An operator sets a glue valve's suck-back with two fingers, and this is the knob. It sits on the end of an adjusting screw and must turn with it in both directions, never coming loose.

Take the screw's shoulder as zero. Above it the stud has a plain neck, 3.8 mm across, up to 4.2 mm, then M5 thread up to 11 mm. An M3 x 3 set screw is available for locking. Just below the shoulder is a separate lock nut, 15 mm across. At the lowest setting the knob sinks 1.5 mm into a recess in it, 12 mm across.

The whole range is four turns. The knob may take a sideways knock of 100 N. Indoor factory, gloves and some glue on the fingers; 1,500 a year.

The recess in the lock nut decides the diameter: 11 mm leaves 0.5 mm all round. To give the fingers enough to hold, the knob is 7 mm high, so 5.5 mm still stands out at the lowest setting. A diamond knurl 0.25 mm deep gives grip with dirty gloves.

It is tapped M5 right through and tightened down on the shoulder, with about 2.6 mm of its thread on the stud. Friction alone could let it unscrew when turned back, so an M3 set screw enters from the side at 2.4 mm. There it presses on the plain neck and leaves the stud's thread unmarked. It ends 0.6 mm below the knob's surface.

I use stainless 303, which needs no plating that handling would wear off. The knob is turned, knurled and tapped from bar; the side hole is drilled in a jig.

The model, in CadQuery:

```python
"""Stop nut."""

from math import cos, pi, sin
import cadquery as cq

M3 = (3, 0.5, 2.5)
M5 = (5, 0.8, 4.2)
edge = 0.2  # broken edges and seams
stop_nut_d, stop_nut_h, stop_nut_starts = 11, 7, 36
set_screw_z = 2.4
nut_chamfer = 0.4
knurl_pitch, knurl_depth = 1.7, 0.25  # diamond knurl DIN 82 RGE 1.0, pitch along the axis


def knurled_disc(d, height, starts):
    """A chamfered disc whose knurl is two sets of helical grooves, one of each hand."""
    over, long = height + knurl_pitch, height + 2 * knurl_pitch
    radii = [d / 2 - knurl_depth, d / 2 - knurl_depth + pi * d / starts / 2]
    star = [(radii[k % 2] * cos(pi * k / starts), radii[k % 2] * sin(pi * k / starts)) for k in range(2 * starts)]
    twist = 360 * long / (starts * knurl_pitch)
    disc = cq.Workplane("XY").circle(d / 2).extrude(height).edges("%CIRCLE").chamfer(nut_chamfer)
    for hand in (1, -1):
        disc = disc.intersect(
            cq.Workplane("XY", origin=(0, 0, over)).polyline(star).close().twistExtrude(-long, hand * twist)
        )
    return disc


nut = (
    knurled_disc(stop_nut_d, stop_nut_h, stop_nut_starts)
    .faces(">Z").workplane().cskHole(M5[0], M5[0] + 2 * edge, 90)
    .faces("<Z").workplane().cskHole(M5[0], M5[0] + 2 * edge, 90)
)
# tapped for the set screw
nut = nut.cut(cq.Workplane("XZ").center(0, set_screw_z).circle(M3[0] / 2).extrude(-stop_nut_d))

result = nut
```
